The two rear links of a camera arm need a brace between them. It keeps them parallel when the crawler falls on its side and the 3.7 kg head pulls sideways (36 N, about 430 mm from the lower pivot with the arm level). It also gives two 4 mm cables a sheltered way up the arm.

Take u along the arm from the lower pivot and v upward from the pivot line. The links' inner faces are 71 apart. Each has 3.4 mm holes at u = 92, 171 and 241, v = -4.5, and is at least 21 high. The upper pivot's parts begin at u = 261.

With the arm folded level, a housing 57 wide reaches u = 47 and v = 21. From there on a deck, also 57 wide, lies at v = -1, with side plates out to 65 wide below v = -15. A floppy rope loop stands up from u = 165, within 10 of the middle; keep 12 clear of it. Its clamp, 52 wide and up to v = 21, covers u = 189 to 229.

Outdoors, wet. 150 pieces a year.

A channel braces the links with one sheet: its top resists racking, and its flanges bolt flat to the links. I cut it by laser from 2 mm 5052-H32, which bends at an inner radius of 2 without cracking, then anodise it.

The top runs only from u = 56 to 172, past the housing and short of the rope clamp. A round notch of radius 25 takes its middle back to u = 148, which keeps it more than 12 from the loop. The flanges don't meet those obstacles, so they run on from u = 50 to 246 and reach all three holes on each side.

Beyond the top, the flanges' upper edge drops to v = 5.5, which is 1.5 below the start of the bend, so the bend ends cleanly. The top stands at v = 11 and the lower edge at -8.5, within the links' outline. The cables lie inside the flanges, under the top, held by clips on the bolts.

The model, in CadQuery:

```python
"""Web."""

import cadquery as cq

LINK_IN = 35.5
WEB_SCREWS, WEB_SCREW_V = (92, 171, 241), 4.5
WEB_T, WEB_V, WEB_EDGE, WEB_FROM, WEB_TO, WEB_NOTCH, WEB_NOTCH_R, WEB_FLANGE = 2, 11, -8.5, 56, 172, 148, 25, (50, 246)
CLEAR = {1.6: 1.8, 2: 2.4, 2.5: 2.9, 3: 3.4, 4: 4.5, 5: 5.5, 6: 6.6, 8: 9}

WEB_FLAT = WEB_V - 2 * WEB_T - 1.5  # the top edge of the flanges where they run on past the bend


def make_web():
    u0, u1 = WEB_FLANGE
    start = cq.Workplane("XY", origin=(WEB_FROM, WEB_EDGE, 0))
    length, height = WEB_TO - WEB_FROM, WEB_V - WEB_EDGE
    inside = (
        start.box(length, height - WEB_T, 2 * (LINK_IN - WEB_T), centered=(False, False, True))
        .edges("|X and >Y")
        .fillet(WEB_T)
    )
    web = (
        start.box(length, height, 2 * LINK_IN, centered=(False, False, True))
        .edges("|X and >Y")
        .fillet(2 * WEB_T)
        .cut(inside)
    )
    for z in (-LINK_IN, LINK_IN - WEB_T):
        flange = (
            cq.Workplane("XY", origin=(u0, WEB_EDGE, z))
            .box(u1 - u0, WEB_FLAT - WEB_EDGE, WEB_T, centered=False)
            .edges("|Z")
            .fillet(2)
        )
        web = web.union(flange)
    notch = cq.Workplane("XZ", origin=(WEB_NOTCH + WEB_NOTCH_R, 0, 0)).circle(WEB_NOTCH_R).extrude(-WEB_V)
    screws = (
        cq.Workplane("XY", origin=(0, 0, -LINK_IN))
        .pushPoints([(u, -WEB_SCREW_V) for u in WEB_SCREWS])
        .circle(CLEAR[3] / 2)
        .extrude(2 * LINK_IN)
    )
    return web.cut(notch).cut(screws)


result = make_web()
```
